Six of these are needed a year, for the drive that opens a pipe robot's arms. The part lies on the flat end of a housing neck, 40 mm outside and 26 mm inside with three M3 threads on a 34 mm circle, and carries three 6 mm posts over those threads, whose feet must stand 7 mm above the neck; long screws through posts and part are pulled with up to 433 N each. A 15 mm coupling turns on the axis, a 24 mm nut turning with it dips 1 mm below the posts' feet, and three guide rods leave a 52 mm circle free in damp air.

This is a spacer under clamp load, so a plain turned ring does the job. I take 6061 bar and tumble it to clear the edges.

The thickness is the 7 mm that the posts need. The bore is 26 mm: it continues the neck and leaves 1 mm all round the turning nut. The outside is 40 mm, because the posts' outer edges reach exactly that far, and it stays 6 mm inside the guide rods.

Three 3.4 mm holes on the 34 mm circle pass the screws. The ring is 7 mm wide, so 1.3 mm of metal is left outside each hole and 2.3 mm inside. The screws carry the pull into the neck's threads, and the ring sees only their clamping force, so it needs no threads of its own. The holes are drilled in the same jig as the plate at the posts' other end, so that the two line up.

CAD program (build123d, mm):

```python
"""Motor flange."""

import math
from build123d import *

LEAD_IN = 0.4  # chamfer of bores, spigots and shaft ends
CLEAR = {3: 3.4, 4: 4.5, 5: 5.5}  # ISO 273 medium
ROD_WAYS = (60, 180, 300)
NECK_D = 40
FLANGE_T = 7
POST_R = 17
NECK_BORE = 26


def sin(degrees):
    return math.sin(math.radians(degrees))


def cos(degrees):
    return math.cos(math.radians(degrees))


def ring_of(radius, ways):
    return [(radius * cos(a), radius * sin(a)) for a in ways]


def on_top(points, z):
    return [Pos(x, y, z) for x, y in points]


def half_section(points):
    """The (radius, z) outline of a turned piece."""
    with BuildSketch(Plane.XZ) as sketch:
        with BuildLine():
            Polyline(*points, close=True)
        make_face()
    return sketch.sketch


def bore(places, d, depth, lead=LEAD_IN):
    """Flat-bottomed bores with a lead-in."""
    with Locations(*places):
        Cylinder(d / 2, depth, align=(Align.CENTER, Align.CENTER, Align.MAX), mode=Mode.SUBTRACT)
        if lead:
            Cone(d / 2, d / 2 + lead, lead, align=(Align.CENTER, Align.CENTER, Align.MAX), mode=Mode.SUBTRACT)


def disc_outline(d, length, edge=LEAD_IN, z=0):
    return [(d / 2 - edge, z), (d / 2, z + edge), (d / 2, z + length - edge), (d / 2 - edge, z + length)]


def solid_of(outline):
    return half_section([(0, outline[0][1]), *outline, (0, outline[-1][1])])


with BuildPart() as part:
    revolve(solid_of(disc_outline(NECK_D, FLANGE_T)), Axis.Z)
    bore([Pos(0, 0, FLANGE_T)], NECK_BORE, FLANGE_T)
    bore(on_top(ring_of(POST_R, ROD_WAYS), FLANGE_T), CLEAR[3], FLANGE_T, 0)

result = part.part
```
